Between a lamp head and its stand, this part lets the head tilt 90 degrees both ways and turn all round. Taking the tilt pivot, an M8 bolt, as datum, the head's tongue is 12.2 mm thick and 13 mm in radius with a 1 mm rubber washer, 25.5 mm across, on each face; a plate above it starts 13.5 mm from the pivot and reaches 19 mm to each side, and a web on the tongue, with edges 13.3 mm out, needs a face to stop on. The stand's spigot has its shoulder 52 mm below the pivot, then 26 mm at 15.9 mm diameter and an 8 mm stud; a waist 12 mm across, centred 15 mm above the shoulder, is there for an M5 lock screw. The load is 5 N m, and 20,000 are needed a year.

The part is a fork above a socket, injection moulded in PA6-GF30 with one core from each end.

The tongue and its washers measure 14.2 mm. Draft opens the fork to about 14.3 mm at the pivot, so the bolt closes it with little bending. Its floor, 13.3 mm down, is the stop for the tilt. The cheeks have a 13 mm radius and pass under the plate with 0.5 mm to spare. A hexagonal pocket in the left cheek keeps the M8 bolt from turning, and both cheeks are cored against sink.

The socket is 34.6 mm deep, so the spigot's shoulder carries the weight and not its stud. The bore tapers from 16.6 to 16.0 mm. About 4 mm of solid plastic is left between socket and fork.

The lock screw runs in a steel nut moulded into a boss, since a thread in plastic would wear.

The part in FreeCAD (millimetres):

```python
"""Bracket."""

import FreeCAD as App
import Part
from FreeCAD import Vector
from math import cos, radians, sin, sqrt, tan

DRAFT = 0.6
PLAY = 0.2  # on moulded running fits
TIGHT = 0.08  # on hexagons in their pockets; in use the screw draws each onto the pocket's floor
SPIGOT_L = 26
WAIST_Z = 15
STUD_L = 8
BARREL_R = 13
BARREL_W = 30
FORK_W = 14
NECK = 19
SWING_R, BASE_Z = 13.3, 17
SOCKET_D, SOCKET_BORE, SOCKET_Z = 24, 16.2, 52  # bore for the 5/8 inch spigot
LOCK_BOSS, LOCK_NUT = 17.5, 9.5
BOLT_SEAT = 11.3
LOCK_Z = WAIST_Z - SOCKET_Z
NUTS = {4: (7, 3.2), 5: (8, 4.7), 8: (13, 6.8)}  # across flats, height


def keyhole(x, r, neck, base, rise, taper=DRAFT):
    """A drafted barrel with a neck down to its base, from the plane at x; a negative rise goes towards -x."""
    less = abs(rise) * tan(radians(taper))
    wires = []
    for offset, inset in ((0, 0), (rise, less)):
        radius, half, low = r - inset, neck / 2 - inset, inset - base
        shoulder = -sqrt(radius**2 - half**2)
        a = Vector(x + offset, half, low)
        b = Vector(x + offset, half, shoulder)
        top = Vector(x + offset, 0, radius)
        c = Vector(x + offset, -half, shoulder)
        d = Vector(x + offset, -half, low)
        wires.append(
            Part.Wire(
                [
                    Part.LineSegment(a, b).toShape(),
                    Part.Arc(b, top, c).toShape(),
                    Part.LineSegment(c, d).toShape(),
                    Part.LineSegment(d, a).toShape(),
                ]
            )
        )
    return Part.makeLoft(wires, True)


def rectangle(width, depth, z):
    """A rectangular wire centred on the z axis."""
    x, y = width / 2, depth / 2
    corners = [Vector(-x, -y, z), Vector(x, -y, z), Vector(x, y, z), Vector(-x, y, z)]
    return Part.makePolygon(corners + corners[:1])


def hexagon(centre, turn, across, depth):
    """A hexagonal prism towards -x, sized across its flats, with a corner turned from the y axis by turn degrees."""
    r = across / 2 / cos(radians(30))
    angles = [radians(turn + 60 * i) for i in range(6)]
    corners = [centre + Vector(0, r * cos(a), r * sin(a)) for a in angles]
    return Part.Face(Part.makePolygon(corners + corners[:1])).extrude(Vector(-depth, 0, 0))


cheek = (BARREL_W - FORK_W) / 2
bracket = keyhole(0, BARREL_R, NECK, BASE_Z, BARREL_W / 2).fuse(
    keyhole(0, BARREL_R, NECK, BASE_Z, -BARREL_W / 2)
)

# The fork's slot widens upwards
widen = 2 * 3 * BARREL_R * tan(radians(DRAFT))
slot = Part.makeLoft(
    [
        rectangle(FORK_W, 3 * BARREL_R, -SWING_R),
        rectangle(FORK_W + widen, 3 * BARREL_R + widen, 3 * BARREL_R - SWING_R),
    ],
    True,
    True,
)
bracket = bracket.cut(slot)

# Socket
socket_base = Vector(0, 0, -SOCKET_Z)
bracket = bracket.fuse(
    Part.makeCone(SOCKET_D / 2 + 0.2, SOCKET_D / 2 - 0.2, SOCKET_Z - BASE_Z + 0.5, socket_base)
)
bottom = min(bracket.Faces, key=lambda face: face.CenterOfMass.z)
bracket = bracket.makeFillet(1.5, bottom.Edges)

# Boss for the lock screw, with its nut inside
lock = Vector(0, 0, LOCK_Z)
lock_seat = Vector(-LOCK_NUT, 0, LOCK_Z)
outwards = Vector(-1, 0, 0)
boss = Part.makeCone(7.3, 7, LOCK_BOSS, lock, outwards)
across, height = NUTS[5]
bracket = (
    bracket.fuse(boss)
    .cut(Part.makeCylinder(2.5, LOCK_NUT, lock, outwards))
    .cut(hexagon(lock_seat, 90, across, height))
    .cut(Part.makeCylinder(2.5 + PLAY, LOCK_BOSS, lock_seat, outwards))
)

# Bore for the spigot
bore = Part.makeCone(
    SOCKET_BORE / 2 + 0.2, SOCKET_BORE / 2 - 0.1, SPIGOT_L + STUD_L + 0.6, socket_base
)
bracket = bracket.cut(bore)

# Pivot bolt and the pocket for its hexagon
bolt_seat = Vector(-BOLT_SEAT, 0, 0)
bracket = bracket.cut(
    Part.makeCylinder(4 + PLAY / 2, BARREL_W, Vector(-BARREL_W / 2, 0, 0), Vector(1, 0, 0))
).cut(hexagon(bolt_seat, 0, NUTS[8][0] - TIGHT, cheek))

for side in (-1, 1):  # both cheeks are cored
    x = side * BARREL_W / 2
    island = Part.makeCone(
        BARREL_R - 4,
        BARREL_R - 4 + cheek / 2 * tan(radians(1)),
        cheek / 2,
        Vector(x, 0, 0),
        Vector(-side, 0, 0),
    )
    core = keyhole(x, BARREL_R - 2, NECK - 5, BASE_Z - 2.4, -side * cheek / 2, taper=1)
    bracket = bracket.cut(core.cut(island))

result = bracket
Part.show(result)
```
